A hydraulic motor swings a pruning knife round a tree through one pair of spur gears. Design the small gear, on the motor's shaft.

Heights are measured down from the motor's mounting face.

- Shaft: 25 mm diameter, from a 33 mm shoulder at 18 mm to its end at 49 mm. It has a parallel key 8 x 7 x 25 mm and an M8 thread in its end for a bolt and a 34 mm washer.
- Large gear: 64 teeth, module 3, 20 degrees, hardened. It lies between 23.4 and 43.4 mm, with its axis 126 mm away.
- Torque: 62.5 N m at stall, either way, with frequent reversals. Speed: about 60 rpm.
- Greased by hand, under a hood.
- Ten a year.

The centre distance settles the teeth: 2 x 126 / 3 - 64 = 20. At the 30 mm pitch radius, 62.5 N m gives 2,080 N on a tooth. Over the large gear's 20 mm that is about 100 MPa at the root. The stall shocks and hand greasing ask for hard flanks, so the gear is 42CrMo4, hobbed and then hardened.

It is 32 mm wide, from the shaft's shoulder to 50 mm. The end washer therefore clamps the gear and not the shaft, which ends 1 mm short. The teeth run past the large gear by more than 5 mm on each side, so small errors in height don't matter.

The 25 mm bore has a broached keyway, placed under a tooth, where the rim is thickest. The bore is ground after hardening, because heat moves it. Both mouths are chamfered. Each tooth is cut 0.2 mm thinner than nominal at the pitch circle, for backlash.

CAD program (CadQuery, mm):

```python
"""Orbit pinion.

Z points up from the gear's lower face, which lies 50 mm below the motor's mounting face.
"""

import math
import cadquery as cq

LEAD_IN = 0.5
MODULE = 3
PINION_TEETH = 20
PINION_W = 32
BACKLASH = 0.2
ORBIT_SHAFT = 25
ORBIT_KEY = {"w": 8, "in_hub": 3.3}  # parallel key, DIN 6885


def tan(angle):
    return math.tan(math.radians(angle))


def cos(angle):
    return math.cos(math.radians(angle))


def gear_outline(teeth):
    """A 20 degree involute spur gear with a tooth on +X."""
    pitch_r = MODULE * teeth / 2
    base_r, tip_r, root_r = pitch_r * cos(20), pitch_r + MODULE, pitch_r - 1.25 * MODULE
    low_r = max(base_r, root_r)

    def flank(r, side, tooth):
        roll = math.acos(base_r / max(r, base_r))
        half = (math.pi * MODULE / 2 - BACKLASH) / (2 * pitch_r) + tan(20) - math.radians(20) - math.tan(roll) + roll
        angle = 2 * math.pi * tooth / teeth + side * half
        return r * math.cos(angle), r * math.sin(angle)

    radii = [low_r + (tip_r - low_r) * (i / 5) ** 1.5 for i in range(6)]
    flat = cq.Workplane("XY").moveTo(*flank(root_r, -1, 0))
    for k in range(teeth):
        if low_r > root_r:
            flat = flat.lineTo(*flank(low_r, -1, k))
        flat = (
            flat.spline([flank(r, -1, k) for r in radii[1:]], includeCurrent=True)
            .threePointArc(flank(tip_r, 0, k), flank(tip_r, 1, k))
            .spline([flank(r, 1, k) for r in radii[-2::-1]], includeCurrent=True)
        )
        if low_r > root_r:
            flat = flat.lineTo(*flank(root_r, 1, k))
        flat = flat.threePointArc(flank(root_r, 0, k + 0.5), flank(root_r, -1, k + 1))
    return flat.close()


def keyed_bore(d, key, length):
    """A bore along Z with its keyway on +X and both mouths chamfered, as a solid to cut."""
    r = d / 2
    keyway = cq.Workplane("XY").box(r + key["in_hub"], key["w"], length, centered=(False, True, False))
    return (
        cq.Workplane("XZ")
        .polyline([
            (0, 0),
            (r + LEAD_IN, 0),
            (r, LEAD_IN),
            (r, length - LEAD_IN),
            (r + LEAD_IN, length),
            (0, length),
        ])
        .close()
        .revolve(360, (0, 0), (0, 1))
        .union(keyway)
    )


pinion = (
    gear_outline(PINION_TEETH)
    .extrude(PINION_W)
    .cut(keyed_bore(ORBIT_SHAFT, ORBIT_KEY, PINION_W))
)

result = pinion
```
